Please design the piece that hangs a right-angle gearbox on a worm jack, so that the jack's shaft runs true in the gearbox's hollow shaft.

Jack face (datum): pilot bore 30 mm, 2.5 mm deep; four M6 threads on a 38 mm circle, on the axes. Its 16 mm shaft sticks out through the middle, with a key 5 mm wide that stands 2 mm proud.

Gearbox: 80 mm square, pilot bore 54 mm, 3.5 mm deep; four 6.6 mm holes right through it on a 68 mm circle, at 45° to the axes. Its hollow shaft ends 4 mm inside its face.

The servo motor reaches 300 mm to one side. Allow 30 N m about the shaft for drive torque and weight together. Space along the shaft is short. 120 pieces a year, indoors.

Two different pilots have to share one axis, which makes this a turned part. I use C45, blackened.

A disc of 80 mm diameter, 8 mm thick, has a spigot on each face: 30 mm × 2 mm for the jack and 54 mm × 3 mm for the gearbox, each with 0.04 mm of play. Both are shorter than their bores, so the flat faces seat.

The jack's screws must vanish under the gearbox, so they are countersunk M6. Their heads, 13.4 mm wide, just fit between the central bore and the edge of the large spigot. The gearbox is then held by long M6 screws through its body into four threads in the disc.

The 22 mm bore lets the shaft pass with its key fitted, whose corners reach a radius of 10.3 mm.

At 30 N m each jack screw has to hold 30 / (4 × 0.019) = 395 N by friction, which a tightened M6 does.

CAD program (OpenSCAD, mm):

```openscad
// Gearbox flange. Its pilots centre the gearbox on the jack's worm. The jack's face is z = 0.

$fn = 192;
eps = 0.01;

// on the face where the worm's shaft comes out
JACK_PILOT = 30;
JACK_PILOT_L = 2;
JACK_FACE_PCD = 38;
SPLITTER_HALF = 40;
SPLITTER_PILOT = 54;
SPLITTER_PILOT_L = 3;
SPLITTER_PCD = 68;
// the flange by which the gearbox hangs on its jack
ADAPTER_T = 8;
ADAPTER_BORE = 22;
SLIP_FIT = 0.04;
CLEAR_M6 = 6.6;  // ISO 273 medium
edge = 0.5;      // chamfer on every outer corner of a step

top = ADAPTER_T + SPLITTER_PILOT_L;

module polar(d, count, start = 0) {
    for (k = [0 : count - 1])
        rotate([0, 0, start + 360 * k / count])
            translate([d / 2, 0, 0])
                children();
}

module bore(d, z0, z1) {
    translate([0, 0, z0 - eps])
        cylinder(d = d, h = z1 - z0 + 2 * eps);
}

// Countersunk hole for an ISO 10642 M6 screw.
module sunk_m6(z) {
    head_r = 1.12 * 6;
    translate([0, 0, z - 12])
        cylinder(d = CLEAR_M6, h = 12 + eps);
    translate([0, 0, z - head_r])
        cylinder(r1 = 0, r2 = head_r + eps, h = head_r + eps);
}

// Radius and height of each corner of the turned piece.
module half_section() {
    jack_r = (JACK_PILOT - SLIP_FIT) / 2;
    splitter_r = (SPLITTER_PILOT - SLIP_FIT) / 2;
    bore_r = ADAPTER_BORE / 2;
    polygon([
        [jack_r - edge, -JACK_PILOT_L],
        [jack_r, -JACK_PILOT_L + edge],
        [jack_r, 0],
        [SPLITTER_HALF - edge, 0],
        [SPLITTER_HALF, edge],
        [SPLITTER_HALF, ADAPTER_T - edge],
        [SPLITTER_HALF - edge, ADAPTER_T],
        [splitter_r, ADAPTER_T],
        [splitter_r, top - edge],
        [splitter_r - edge, top],
        [bore_r + edge, top],
        [bore_r, top - edge],
        [bore_r, -JACK_PILOT_L + edge],
        [bore_r + edge, -JACK_PILOT_L]
    ]);
}

difference() {
    rotate_extrude() half_section();
    polar(JACK_FACE_PCD, 4) sunk_m6(top);
    polar(SPLITTER_PCD, 4, 45) bore(6, 0, ADAPTER_T);  // M6
}
```
